Two small grippers and a hose coupling hang behind a robot tool on one upright rail. Design that rail. Heights below are from its lower end.

On its front face, one clamp 26 mm long, centred at 78 mm, holds it to the tool. On its back face hook the grippers, centred at 30.5 and 134.5 mm with feet 31 mm tall, and the coupling's arm at 83 mm. All their jaws fit a dovetail 17.5 mm over the tips with 45° flanks and reach 2.2 mm deep. The two dovetail faces lie 12 mm apart.

Each gripper with its insert weighs 0.3 kg, acts up to 70 mm behind the rail, and sees 4 g in any direction. Everything must slide for resetting. Plastic caps close the ends, with a peg for a 10.4 × 9 mm opening. We build 20 tools a year.

Feet and clamp must slide on both faces, so I use a constant section: extruded 6063-T6, sawn to 157 mm. The upper foot ends at 150 mm, which leaves 7 mm above it.

The section is 30 mm wide and 12 mm thick, with a dovetail 2.5 mm high on each broad face. That gives the 2.2 mm jaws 0.3 mm of clearance.

One gripper loads the rail with 0.3 × 4 × 9.81 = 12 N. Acting 56.5 mm above the clamp's middle and 70 mm out, that is at most 0.7 + 0.8 = 1.5 N m. Over a section modulus of about 345 mm³ the stress is 4.3 MPa, so the middle can be hollow.

The centre void is 10.4 × 9 mm for the cap's peg. Two side voids of 6.8 × 4 mm save more weight and leave walls of about 1.5 mm around them.

CAD program (build123d, mm):

```python
"""Rear rail."""

from build123d import *

WIDE_W = 17.5
RAIL_H = 2.5
RAIL_TIP = 0.5
MARK_W, MARK_H = 0.6, 0.25  # V groove along the middle of each dovetail face: width, depth
REAR_W = 30
REAR_T = 12
REAR_L = 157
REAR_VOIDS = [(0, 10.4, 9, 2), (-10.1, 6.8, 4, 1.5), (10.1, 6.8, 4, 1.5)]  # place, width, depth, corner


def outline(points, plane=Plane.XY, rounds=()):
    """A closed outline; rounds gives (corner, radius)."""
    with BuildSketch(plane) as sketch:
        Polygon(*points, align=None)
        for corner, radius in rounds:
            fillet(sketch.vertices().sort_by_distance((*points[corner], 0))[0], radius)
    return Sketch([f if f.normal_at().dot(plane.z_dir) > 0 else -f for f in sketch.sketch.faces()])


def rail(width, marked=False):
    """A rail from its right neck over the face, which lies at v = 0, to its left neck."""
    tip = width / 2
    side = [(tip - RAIL_H + RAIL_TIP, -RAIL_H), (tip, -RAIL_TIP), (tip - RAIL_TIP, 0)]
    mark = [(MARK_W / 2, 0), (0, -MARK_H), (-MARK_W / 2, 0)] if marked else []
    return side + mark + [(-u, v) for u, v in reversed(side)]


def flat_section():
    core = REAR_T / 2 - RAIL_H
    side = [(REAR_W / 2, core)] + [(u, REAR_T / 2 + v) for u, v in rail(WIDE_W, marked=True)] + [(-REAR_W / 2, core)]
    return side + [(-u, -v) for u, v in side]


with BuildPart() as part:
    extrude(outline(flat_section()), REAR_L)
    with BuildSketch():
        for x, width, depth, corner in REAR_VOIDS:
            with Locations((x, 0)):
                RectangleRounded(width, depth, corner)
    extrude(amount=REAR_L, mode=Mode.SUBTRACT)

result = part.part
```
